Each cabinet of the line is closed in front by a pair of doors, and one design should serve both hands. Heights are from the floor, widths from the cabinet's middle.

The door turns on two upright 4 mm pins, 473 mm out from the middle and 11 mm in front of the frame. They stand on lugs 8 mm thick, centred at 112.5 and 564.5 mm, which should be hidden by the closed door. A magnet catch 60 mm from the middle ends 16.5 mm in front of the frame and must hold the door directly. A snap-in pull needs a cut-out for a body of 30 × 78 mm. The deck's underside is at 584 mm, and the other door starts 1.5 mm past the middle. The doors open 100°, in a dry hall. We use 96 a year.

A flat sheet would flap and leave the lugs in view, so the door is a shallow pan: 478.5 × 464 mm, with 14 mm rims on all four sides. The rims stiffen it and reach over the lugs.

It is laser-cut and bent from 1.5 mm DC01. Plain steel lets the magnet hold the skin itself, without a striker plate. The corners are notched by 3.2 mm, just past the 3 mm that a bend takes up, so the four bends do not run into each other and need no weld.

The pins pass through 4.2 mm holes in the top and bottom rims, 7 mm from the edge and 7 mm behind the face. The notches leave 1.7 mm of rim beside each hole, and at the upper pin the door's weight pulls on just that strip. Notches of 4.5 mm would leave only 0.4 mm, which would burn away in cutting or tear. The holes are alike in both rims and the cut-out for the pull is at mid height, so the door can be turned upside down for the other hand. Two closed doors leave 3 mm between them.

The part in build123d (millimetres):

```python
"""Door, drawn as the left one, with its pins at -x.

The origin is the middle of its front face: 338 above the floor, 240.75 left of the cabinet's middle and 18 in front of the frame.
"""

from collections import namedtuple
from build123d import *

class Span(namedtuple("Span", "x0 x1 y0 y1 z0 z1")):
    """The faces of a block; x, y, z are its middle and w, d, h its sizes."""
    x = property(lambda s: (s.x0 + s.x1) / 2)
    y = property(lambda s: (s.y0 + s.y1) / 2)
    z = property(lambda s: (s.z0 + s.z1) / 2)
    w = property(lambda s: s.x1 - s.x0)
    d = property(lambda s: s.y1 - s.y0)
    h = property(lambda s: s.z1 - s.z0)


def centred(width, y0, y1, z0, z1):
    return Span(-width / 2, width / 2, y0, y1, z0, z1)


def upright(width, depth, z0, z1):
    return centred(width, -depth / 2, depth / 2, z0, z1)


UP = (0, 0, 1)
RIGHT = (1, 0, 0)
BACK = (0, 1, 0)
CUT = Mode.SUBTRACT
CABINET = 1000
SKIN = 1.5
PAN_NOTCH = 2 * SKIN + 0.2  # just past the bends; leaves 1.7 of rim beside each pin hole
PAN_DEPTH = 14
PAN_EDGE = 20
PAN_Z0 = 106
PAN_Z1 = 570
DOOR_W = CABINET / 2 - PAN_EDGE - 1.5
PAN_H = PAN_Z1 - PAN_Z0
PIVOT_IN = PAN_DEPTH / 2
HINGE_PIN = 4
PULL_BODY = upright(30, 78, -12, 0)
DOOR_PULL_X = DOOR_W / 2 - 36


def facing(at, way, x_dir=None):
    """The place at a point whose z points along way."""
    return Location(Plane(at, x_dir=x_dir or (BACK if abs(tuple(way)[0]) > 0.9 else RIGHT), z_dir=way))


def across(axis, level):
    """The sketch plane square to an axis: (y, z) for X, (x, z) for Y, (x, y) for Z."""
    return {"X": Plane.YZ.offset(level), "Y": Plane.XZ.offset(-level), "Z": Plane.XY.offset(level)}[axis]


def prism(axis, outline, start, end, mode=Mode.ADD):
    """Sketches an outline of corners (u, v) or (u, v, radius) and extrudes it along an axis."""
    with BuildSketch(across(axis, start)) as sketch:
        with BuildLine():
            Polyline(*[corner[:2] for corner in outline], close=True)
        make_face()
        for u, v, radius in (corner for corner in outline if len(corner) > 2 and corner[2]):
            fillet(sketch.vertices().sort_by_distance((u, v, 0))[0], radius)
    extrude(sketch.sketch, amount=end - start, dir={"X": RIGHT, "Y": BACK, "Z": UP}[axis], mode=mode)


def block(span, mode=Mode.ADD, r=0, axis="Z", bevel=0):
    """A block; its edges along the axis are rounded by r or bevelled."""
    middle, size, start, length, way = {"X": ((span.y, span.z), (span.d, span.h), span.x0, span.w, RIGHT),
                                        "Y": ((span.x, span.z), (span.w, span.h), span.y0, span.d, BACK),
                                        "Z": ((span.x, span.y), (span.w, span.d), span.z0, span.h, UP)}[axis]
    with BuildSketch(across(axis, start)) as sketch:
        with Locations(middle):
            Rectangle(*size)
        if r:
            fillet(sketch.vertices(), r)
        if bevel:
            chamfer(sketch.vertices(), bevel)
    extrude(sketch.sketch, amount=length, dir=way, mode=mode)


def boss(d, length, way, *points, mode=Mode.ADD):
    """Cylinders that start at the points and run along way."""
    with Locations(*[facing(at, way) for at in points]):
        Cylinder(d / 2, length, align=(Align.CENTER, Align.CENTER, Align.MIN), mode=mode)


def bore(d, depth, way, *points):
    boss(d, depth, way, *points, mode=CUT)


def beside(line, gap):
    """The line that runs a gap to the left of an open line, with the way each corner turns (1 left, -1 right, 0 at the ends)."""
    ways = [(Vector(b[:2]) - Vector(a[:2])).normalized() for a, b in zip(line, line[1:])]
    out = []
    for corner, a, b in zip(line, ways[:1] + ways, ways + ways[-1:]):
        shift, turn = (a + b) * (gap / (1 + a.dot(b))), a.cross(b).Z
        out.append((corner[0] - shift.Y, corner[1] + shift.X, (turn > 1e-6) - (turn < -1e-6)))
    return out


def folded(axis, line, thickness, start, end):
    """Sheet that lies to the left of a line. A bend's inner radius is the corner's third number, or one thickness."""
    near, far = [], []
    for corner, (u, v, turn) in zip(line, beside(line, thickness)):
        inner = corner[2] if len(corner) > 2 else thickness
        near.append((*corner[:2], abs(turn) * (inner + thickness * (turn > 0))))
        far.append((u, v, abs(turn) * (inner + thickness * (turn < 0))))
    prism(axis, near + far[::-1], start, end)


def pan(width):
    """The face lies on y = 0 and the four rims point to +y."""
    for axis, long, wide in (("Z", width, PAN_H), ("X", PAN_H, width)):
        line = [(-long / 2, PAN_DEPTH), (-long / 2, 0), (long / 2, 0), (long / 2, PAN_DEPTH)]
        folded(axis, line if axis == "Z" else [(v, u) for u, v in reversed(line)], SKIN, -wide / 2 + PAN_NOTCH, wide / 2 - PAN_NOTCH)


def pull_window(x, z, wide, high):
    block(Span(x - wide / 2 - 0.1, x + wide / 2 + 0.1, 0, SKIN, z - high / 2 - 0.1, z + high / 2 + 0.1), CUT)


with BuildPart() as piece:
    pan(DOOR_W)
    pull_window(DOOR_PULL_X, 0, PULL_BODY.w, PULL_BODY.d)
    bore(HINGE_PIN + 0.2, PAN_H, UP, (PIVOT_IN - DOOR_W / 2, PIVOT_IN, -PAN_H / 2))

result = piece.part
```
